- Turning lid of a drone's outrunner motor; it joins propeller, shaft and magnet ring. Datum: its top face, where the propeller hub sits; depths downward.
- Propeller hub: four M4 screws at (±9, ±12.5).
- Shaft: 12.03 mm, pressed in from above, with a 16 mm head that rests on the top face.
- Steel magnet ring: 101 mm bore, 104 mm outside, top edge 9 mm down; the magnets in its bore start 12 mm down.
- Windings: their tops are 9 mm down and need cooling air.
- Upper bearing: its inner ring is 12 mm down, with a wave washer on it that works at 1.2 mm height.
- Load: 160 N lift, 8 N m, up to 4,880 rpm.
- 8,000 a year, outdoors.

Vanes, bosses and a thin plate call for a casting at 8,000 a year. The faces that set the running truth are turned afterwards in one chucking: the shaft bore, the nose and the ring's register.

The nose ends 10.8 mm down, which leaves the wave washer its 1.2 mm. The register is 101.08 mm, a 0.08 mm press in the ring. It sits on an unbroken band of skirt, with the air windows above it, so the press bears all round.

Eighteen windows, 4 mm high, are milled through the skirt. Between them, under the 3 mm plate, stand 18 vanes that drive air outward; they clear the windings by 2.5 mm.

The middle is thickened to 7 mm for the M4 threads. Lift reaches the shaft through its head, so it doesn't depend on the press fit.

CAD program (CadQuery, mm):

```python
"""Rotor top, about the motor's axis. Its top face is at z = 79, and depths run toward -Z."""

import math
import cadquery as cq

MOTOR_D = 104
RING_BORE = 101
RING_TO = 70
MOTOR_TOP = 79
STATOR_TO = 67
SHAFT_D = 12
PRELOAD_GAP = 1.2
PROP_SCREWS = [(x, y) for x in (-9, 9) for y in (-12.5, 12.5)]

ROTOR_PLATE_Z, ROTOR_BOSS_Z, SKIRT_Z, NOSE_D, NOSE_Z = 76, 72, 67.3, 16.5, STATOR_TO + PRELOAD_GAP
REGISTER_D = RING_BORE + 0.08
VENTS, VENT_Z, VENT_H, VENT_CUTTER, VENT_CUTTER_R = 18, 71.8, 4, 14, 54.3


def turned(profile):
    """The profile (radius, height) revolved about the motor's axis."""
    return cq.Workplane("XZ").polyline(profile).close().revolve(360, (0, 0), (0, 1))


def rotor_top_casting():
    r = MOTOR_D / 2
    x0, x1, width = 19, r - 2.5, 2.2
    height = ROTOR_PLATE_Z - ROTOR_BOSS_Z - 0.5
    draft = height * math.tan(math.radians(3))
    vane = (  # fan blade
        cq.Workplane("XY", origin=((x0 + x1) / 2, 0, ROTOR_BOSS_Z + 0.5))
        .rect(x1 - x0 - 2 * draft, width - 2 * draft)
        .workplane(offset=height)
        .rect(x1 - x0, width)
        .loft(ruled=True)
    )
    casting = turned([
        (5.2, SKIRT_Z), (NOSE_D / 2, SKIRT_Z), (NOSE_D / 2 + 0.3, ROTOR_BOSS_Z), (20, ROTOR_BOSS_Z),
        (21, ROTOR_PLATE_Z), (r - 3.7, ROTOR_PLATE_Z), (r - 3.3, SKIRT_Z), (r - 0.25, SKIRT_Z),
        (r, ROTOR_PLATE_Z), (r - 0.1, MOTOR_TOP - 1), (r - 1.5, MOTOR_TOP), (5.7, MOTOR_TOP),
    ])
    for k in range(VENTS):
        casting = casting.union(vane.rotate((0, 0, 0), (0, 0, 1), 360 * (k + 0.5) / VENTS))
    return casting


def make_rotor_top():
    """Its skirt is pressed into the rotor ring all round, with retaining compound."""
    r = REGISTER_D / 2
    register = turned([(r - 0.3, SKIRT_Z), (r + 3, SKIRT_Z), (r + 3, RING_TO), (r, RING_TO), (r, SKIRT_Z + 0.3)])
    nose = cq.Workplane("XY", origin=(0, 0, NOSE_Z)).circle(NOSE_D / 2 + 1).extrude(-2)
    vents = (
        cq.Workplane("XY", origin=(0, 0, VENT_Z))
        .polarArray(VENT_CUTTER_R, 0, 360, VENTS)
        .circle(VENT_CUTTER / 2)
        .extrude(VENT_H)
    )
    return (
        rotor_top_casting()
        .cut(register)
        .cut(nose)
        .cut(vents)
        .faces(">Z").workplane(origin=(0, 0, MOTOR_TOP))
        .pushPoints(PROP_SCREWS)
        .hole(4, MOTOR_TOP - ROTOR_BOSS_Z)
        .faces(">Z").workplane(origin=(0, 0, MOTOR_TOP))
        .hole(SHAFT_D, 14)
    )


result = make_rotor_top()
```
